- Joins the front of a quadcopter's canopy to its frame, and lines up the frame's two plates at the nose.
- Datum: X forward from the frame's centre, Y left, Z up from the upper plate's top face.
- Upper plate: z −2 to 0, front edge at x 35, M2 clearance holes at (32.8, ±6).
- Lower plate: top face at z −5, 1.5 mm thick, 2.2 mm holes at the same places. It needs locating, not holding.
- Canopy: side walls with inner faces 12.55 mm from the centre plane and M2 clearance holes at x 37.9, z 0. It comes down from above.
- A camera swings above, about (43.3, 11.9). Its rear corner sweeps a radius of up to 9.4 mm.
- Load: in a 30 N knock the aircraft accelerates at 120 m/s², and the 30 g canopy group pulls with 3.6 N.
- 2,000 a year, for outdoor use.

The canopy screws come in from the sides and the frame screws from above, so one solid piece has to take threads in two directions. The load is small, and 6061-T6 bar is ample.

A 3 mm ledge fills the gap between the plates and is tapped through for two M2 × 6 screws. Their tips run on 1 mm into the lower plate's holes and locate it, and don't come out beneath. Ahead of the upper plate the block rises to z 3, which puts metal all round the side threads at z 0. These are tapped 5 mm deep.

The block is 24.8 mm wide, so the canopy slides over it with about 0.15 mm to spare on each side. The top front edge would lie only 9.3 mm from the camera's pivot, inside the corner's sweep, so it has a 2 mm chamfer.

The profile is constant across the width: saw flat bar to length, mill the step and chamfer, tap in a jig, anodise.

The model, in FreeCAD:

```python
"""Nose block. Hangs on two screws through the main plate, whose tips locate the bottom plate; takes the canopy's low screws."""

import FreeCAD as App
import Part
from FreeCAD import Vector

MAIN_T = 2
ARM_T = 3
ARM_TOP = -MAIN_T
ARM_UNDER = ARM_TOP - ARM_T
M2 = 2
M2_CORE = 1.6
RUN_OUT = 1.2
NOSE_X, NOSE_Z = 37.9, 0  # the canopy's low screws
BLOCK_X0, BLOCK_STEP, BLOCK_L, BLOCK_H, BLOCK_W = 30.5, 35.3, 10, 8, 24.8  # nose block
BLOCK_CHAMFER, BLOCK_SCREW, BLOCK_THREAD = 2, (32.8, 6), 5


def both_sides(half):
    """A closed outline from its half on +y; corners may carry a radius."""
    return [*half, *((p[0], -p[1], *p[2:]) for p in reversed(half) if p[1])]


BLOCK_HOLES = both_sides([BLOCK_SCREW])

x1, top = BLOCK_X0 + BLOCK_L, ARM_UNDER + BLOCK_H
outline = [(BLOCK_X0, ARM_UNDER), (x1, ARM_UNDER), (x1, top - BLOCK_CHAMFER), (x1 - BLOCK_CHAMFER, top),
           (BLOCK_STEP, top), (BLOCK_STEP, ARM_TOP), (BLOCK_X0, ARM_TOP)]
points = [Vector(x, -BLOCK_W / 2, z) for x, z in outline]
block = Part.Face(Part.makePolygon(points + points[:1])).extrude(Vector(0, BLOCK_W, 0))

holes = [Part.makeCylinder(M2 / 2, ARM_T, Vector(x, y, ARM_UNDER)) for x, y in BLOCK_HOLES]
for side in (1, -1):
    start, inward = Vector(NOSE_X, side * BLOCK_W / 2, NOSE_Z), Vector(0, -side, 0)
    holes.append(Part.makeCylinder(M2 / 2, BLOCK_THREAD, start, inward))
    holes.append(Part.makeCylinder(M2_CORE / 2, BLOCK_THREAD + RUN_OUT, start, inward))
for hole in holes:
    block = block.cut(hole)

result = block.removeSplitter()
Part.show(result)
```
